We need the cap that closes the nose of a drilling quill, clamps its front bearings and carries the spindle's seal.

Zero is the front face of the bearing's outer ring, which is flat from 46 to 51 mm diameter. Going forward, the quill has an internal M54 × 1.5 thread from 4 mm to its end at 17 mm; it is 60 mm outside, and its bore is 52 mm over the last 1 mm before the ring. The spindle is 30 mm in diameter up to 12 mm, then 22 mm. The drill chuck's back stands at 24 mm and turns.

The seal is a standard 30 × 47 × 7 mm lip seal. The cap holds the bearings against a pull of up to 7 kN when a tool is withdrawn. It sees coolant and chips, with the spindle at up to 5,000 rpm, and has to be tightened from the front. Yearly need: 300.

The cap must press on the bearing and nowhere else. Its 20 mm length puts the rim 0.6 mm clear of the quill's end when the inner end meets the outer ring. That end is a thin ring, 47 to 51.6 mm; 7 kN puts about 30 MPa on the bearing's face, which C45 carries easily.

The 47 mm bore takes the seal, and a 40 mm recess ahead of it clears the step on the spindle. The front wall is 7 mm thick, with a 23 mm hole that leaves 0.5 mm round the 22 mm neck, so few chips reach the lip.

The front face stays 4 mm behind the chuck. There is no room for a hexagon, so two 4 mm holes on a 44 mm circle take a pin spanner. The cap is turned from bar and blackened. The 0.6 mm gap behind the rim lets coolant reach the thread, and a bare thread would neither keep it from the bearings nor keep the cap from working loose. The cap therefore goes in with thread lock all round the thread, which does both. A low-strength grade lets the pin spanner undo the cap again. Both threads are degreased first, and the thread lock is put on the cap's thread, so that the surplus is wiped off to the front and not pushed into the bearings.

The part in build123d (millimetres):

```python
"""Nose cap. Its z runs rearward from its front face, so the bearing's face is at z = 20.

CAP_X and PAIR_X are the places of these two faces along the whole unit.
"""

from build123d import *

RELIEF = 3
LEAD_IN, THREAD_LEAD = 0.5, 1
SEAL = (30, 47, 7)
PAIR_X = -21
CAP_X, CAP_D, CAP_RIM, CAP_BORE, CAP_WALL = -41, 58, 2.4, 23, 7  # the rim stays clear of the quill, so the cap clamps the bearings
CAP_THREAD, CAP_THREAD_END, CAP_NOSE_D, SEAL_STEP, SEAL_STEP_D = 54, 14, 51.6, 2, 40  # low-strength thread lock all round the thread
CAP_PIN_D = 4
CAP_PIN_DEPTH = 4
CAP_PIN_R = 22


def stepped(*steps, start=0):
    """Half the section of a round shape about z; each step is (diameter, z where it ends)."""
    points, z = [(0, start)], start
    for d, end in steps:
        points += [(d / 2, z), (d / 2, end)]
        z = end
    with BuildSketch(Plane.XZ) as half:
        Polygon(*points, (0, z), align=None)
    return half.sketch


def rims(part, *circles):
    """The round edges with these (diameter, z)."""
    return [e for e in part.edges().filter_by(GeomType.CIRCLE)
            if any(abs(2 * e.radius - d) < 1e-3 and abs(e.arc_center.Z - z) < 1e-3 for d, z in circles)]


def from_front(z, *points):
    return Locations(*[Location((*p, z), (180, 0, 0)) for p in points])


length = PAIR_X - CAP_X
with BuildPart() as cap:
    revolve(stepped((CAP_D, CAP_RIM), (CAP_NOSE_D, CAP_RIM + RELIEF), (CAP_THREAD, CAP_THREAD_END), (CAP_NOSE_D, length)), axis=Axis.Z)
    revolve(stepped((CAP_BORE, CAP_WALL), (SEAL_STEP_D, CAP_WALL + SEAL_STEP), (SEAL[1], length)), axis=Axis.Z, mode=Mode.SUBTRACT)
    chamfer(rims(cap, (CAP_D, 0), (CAP_BORE, 0), (SEAL[1], length)), LEAD_IN)
    chamfer(rims(cap, (CAP_THREAD, CAP_THREAD_END)), THREAD_LEAD)
    with from_front(0, (CAP_PIN_R, 0), (-CAP_PIN_R, 0)):  # for a pin spanner
        Hole(CAP_PIN_D / 2, CAP_PIN_DEPTH)

result = cap.part
```
